- Two needed a year, for a robot whose battery is changed from below between test runs.
- The part closes the battery's opening and brings the battery out with it.
- Datum: centre of the opening, which is 38 x 107 mm in a flat 1.5 mm sheet. M3 threads lie on its long axis, 60 mm either side of the centre.
- The battery is 34 x 104 x 24 mm and weighs 185 g. It lies on foam in the middle of the opening, long side along the long axis.
- Two straps, 12 mm wide and 1 mm thick, go round battery and part at 32 mm either side of the centre. They run down the battery's flanks.
- Load: the battery's weight, and ten times that when the robot drops on its feet.
- Stones and dry sand pass below.

A battery of 1.8 N could hang on almost anything, so the drop decides. Ten times the weight is 18 N in the middle of a 120 mm span, or 540 N mm. A strip 46 mm wide and 1.5 mm thick has a section modulus of 17 mm³, which gives about 32 MPa. That is far below the yield of 5052-H32.

The door is one laser-cut flat piece, 46 x 134 mm with 14 mm corners, anodised. It overlaps the opening by 4 mm at the sides and 13.5 mm at the ends, where two 3.4 mm holes take the screws.

Four slots, 2 x 16 mm, lie 18 mm either side of the long axis. They are right beside the battery's flanks and inside the opening, so the straps pull straight down and clear the sheet above.

The model, in build123d:

```python
"""Battery door."""

from build123d import *

M3_CLEAR = 3.4
BATTERY_SIZE = (34, 104, 24)
STRAP_W = 12
STRAP_Y = 32
TRAY_T = 1.5
DOOR_SIZE = (46, 134)
DOOR_R = 14
DOOR_SCREW_Y = 60

with BuildPart() as door:
    with BuildSketch():
        RectangleRounded(*DOOR_SIZE, DOOR_R)
        with GridLocations(0, 2 * DOOR_SCREW_Y, 1, 2):
            Circle(M3_CLEAR / 2, mode=Mode.SUBTRACT)
        with GridLocations(BATTERY_SIZE[0] + 2, 2 * STRAP_Y, 2, 2):
            SlotOverall(STRAP_W + 4, 2, rotation=90, mode=Mode.SUBTRACT)
    extrude(amount=TRAY_T)

result = door.part
```
